Job: to hold a small fan motor at the right height behind a condenser, on the steel floor of a chiller cabinet.

- Motor: 1.2 kg, with a wheel of about 0.1 kg on its shaft, 1,550 rpm. The shaft is level and 135 mm above the floor.
- The motor's flat foot is 46 mm below the shaft. Four M4 studs, 9 mm long, point down from it, at ±13 mm along the shaft and ±18 mm across.
- Floor: two M6 nuts, 77 mm to each side of the shaft, level with the middle of the studs.
- Along the shaft there is room from 34 mm in front of the studs' middle, where the turning blades end, to 29 mm behind it.
- The fan and its mount are slid in from behind as one and bolted from above.
- Dry, warm air, with some dust. 3,000 a year.

The foot has to sit 89 mm above the floor, and the load is only about 13 N, so stiffness against shaking matters more than strength. One strip of 2 mm DC01 steel, cut, bent four times and powder-coated, makes a bridge with two feet.

The legs lean, from 128 mm apart at the floor to 64 mm at the top. That braces the motor sideways, where upright legs would sway like a parallelogram. Along the shaft the strip is 44 mm wide and works on edge, which resists the pull of the wheel out in front. That width also clears the room limit at both ends.

The seat has four 4.8 mm holes, and the space under the bridge is open for nuts on the studs. Each foot is 24 mm long with a 7 mm hole, which leaves play to line the wheel up before tightening.

CAD program (build123d, mm):

```python
"""Fan stand. The floor's top is at z = 20 and the studs' middle at x = 197, y = 0; the shaft runs along x, with the wheel toward -x."""

from build123d import *

Z = Vector(0, 0, 1)
SIDES, CUT, UP = (-1, 1), Mode.SUBTRACT, (Align.CENTER, Align.CENTER, Align.MIN)
T, TB, R = 1.2, 2, 2  # default sheet of bent(), this part's sheet, inside bend radius
DECK = 20
COIL_Z = 155
FAN_MOTOR_X, FAN_SEAT = 197, COIL_Z - 46
FAN_STUDS = [(FAN_MOTOR_X + u, v, FAN_SEAT) for u in (-13, 13) for v in (-18, 18)]
FAN_BOLTS = [(FAN_MOTOR_X, s * 77, DECK) for s in SIDES]


def toward(at, way, x=None):
    return Location(Plane(Vector(at), x_dir=x, z_dir=Vector(way)))


def rods(d, length, way, *places, mode=Mode.ADD):
    with Locations(*[toward(p, way) for p in places]):
        Cylinder(d / 2, length, align=UP, mode=mode)


def holes(d, depth, way, *places):
    rods(d, depth, way, *places, mode=CUT)


def rounded(p, radii):
    """Lines through the points p, with a radius at each corner."""
    at = p[0]
    for a, b, c, r in zip(p, p[1:], p[2:], radii):
        u, v = (b - a).normalized(), (c - b).normalized()
        back = r * (u - v).length / (u + v).length
        Line(at, b - u * back)
        TangentArc(b - u * back, at := b + v * back, tangent=u)
    Line(at, p[-1])


def bent(plane, corners, span, t=T, r=R):
    """A bent strip from the corners of one of its faces; the sheet lies to their left."""
    p = [Vector(c) for c in corners]
    left = [Z.cross(b - a).normalized() for a, b in zip(p, p[1:])]
    other = [c + (m + n) * (t / (1 + m.dot(n))) for c, m, n in zip(p, left[:1] + left, left + left[-1:])]
    radii = [r + t * (m.cross(n).Z > 0) for m, n in zip(left, left[1:])]
    with BuildSketch(plane.offset(min(span))) as s:
        with BuildLine():
            rounded(p, radii)
            rounded(other, [2 * r + t - q for q in radii])
            Line(p[0], other[0])
            Line(p[-1], other[-1])
        make_face()
    extrude(s.sketch, abs(span[1] - span[0]), dir=plane.z_dir)


with BuildPart() as p:
    half = [(88, DECK + TB), (64, DECK + TB), (32, FAN_SEAT)]
    bent(Plane.YZ, half + [(-y, z) for y, z in half[::-1]], (FAN_MOTOR_X - 22, FAN_MOTOR_X + 22), TB)
    holes(4.8, TB, -Z, *FAN_STUDS)
    holes(7, TB, Z, *FAN_BOLTS)

result = p.part
```
